- Two of these hold the battery down in a robot that a mechanic may lay on its side or back for repairs.
- Datum: the strap's two seats, flat heads of M4 threaded inserts at x = ±100.
- Battery: 150 wide, 4 kg, centred at x = 0; its top lies 117.3 above the seats and its centre of mass 75 above them.
- A foam pad, 140 × 24 × 6, goes between battery and strap, and should be squeezed by about a third.
- The two straps stand 76 apart, with the battery's handle, 20 wide, between them.
- Load: the battery's 39 N, upward or sideways, shared by two. Lengthwise, the upturned ends of the cradle under the battery hold it.
- The screws are driven from straight above. The battery is changed on site.
- 600 a year.

The strap has to bridge the battery and stand on two screws, so it is a hat: a strip of S235, 24 × 3, with four bends. The width is that of the pad and leaves the handle free.

Inside it measures 153 across, 1.5 clear of the battery on each side, so it lifts off without jamming. The inside height of 121.4 leaves 4.1 for the 6 mm pad, which squeezes it by a third. The height is fixed by the bends; the mechanic only tightens the screws until the feet sit, and can't crush the battery.

With the robot on its side, each strap takes about 20 N at 75 above its foot. If one leg carries it all, that is 1.5 N m, or 41 MPa in the 3 mm strip. Hanging upside down gives about half of that in the middle. The squeezed pad pushes there too, all the time: a soft foam, at about 20 kPa, gives 67 N, or 61 MPa if the strap is taken as a beam between its screws. Together that is about 80 MPa, a third of the yield strength of S235. A stiff foam can push three times as hard, so the pad has to be a soft one. The feet reach out to x = ±109, with 4.5 holes that stay open to a driver from above.

The part in CadQuery (millimetres):

```python
"""Battery strap."""

import cadquery as cq

SKIN = 1.5  # sheet of the cradle under the battery
CLEAR = {2.5: 2.7, 3: 3.4, 4: 4.5, 5: 5.5, 6: 6.6}  # clearance holes
RIVET_HEAD_T = 1
BASE_Z = 48
BASE_T = 3
BASE_TOP = BASE_Z + BASE_T
TUBE = 20
RIB_X = 100
RIB_TOP = BASE_TOP + TUBE
TYRE_D = 170
AXLE_Z = TYRE_D / 2
SHAFT_D = 20
BATTERY = (150, 195, 85)
BATTERY_PLAY = 1.5
PAD_T, PAD_SAG, PAD_NIP = 6, 1.2, 1.9  # foam pads: thickness, squeeze allowed for under the battery, and squeeze between battery and strap
CRADLE_Z = AXLE_Z + SHAFT_D / 2 + 3  # underside of the battery's cradle, 3 above a shaft that crosses below it
BATTERY_Z = CRADLE_Z + SKIN + PAD_T - PAD_SAG
BATTERY_TOP = BATTERY_Z + BATTERY[2]
STRAP_W = 24
STRAP_T = 3
TRAY_Z = RIB_TOP + RIVET_HEAD_T  # the strap's seats, on the heads of the threaded inserts
STRAP_H = BATTERY_TOP + PAD_T - PAD_NIP - TRAY_Z


x, foot, top = BATTERY[0] / 2 + BATTERY_PLAY, RIB_X + TUBE / 2 - 1, STRAP_H
inner = [(foot, 0), (x, 0), (x, top), (-x, top), (-x, 0), (-foot, 0)]
outer = [
    (-foot, STRAP_T),
    (-x - STRAP_T, STRAP_T),
    (-x - STRAP_T, top + STRAP_T),
    (x + STRAP_T, top + STRAP_T),
    (x + STRAP_T, STRAP_T),
    (foot, STRAP_T),
]

# each bend has one thickness as its inside radius
strap = (
    cq.Workplane("XZ")
    .polyline(inner + outer)
    .close()
    .extrude(STRAP_W / 2, both=True)
    .edges("|Y")
    .filter(lambda e: abs(e.Center().x) < RIB_X and STRAP_T / 2 < e.Center().z < top + STRAP_T / 2)
    .fillet(STRAP_T)
    .edges("|Y")
    .filter(lambda e: abs(e.Center().x) < RIB_X and not STRAP_T / 2 < e.Center().z < top + STRAP_T / 2)
    .fillet(2 * STRAP_T)
    .copyWorkplane(cq.Workplane("XY", origin=(0, 0, STRAP_T)))
    .pushPoints([(-RIB_X, 0), (RIB_X, 0)])
    .hole(CLEAR[4])
)

result = strap
```
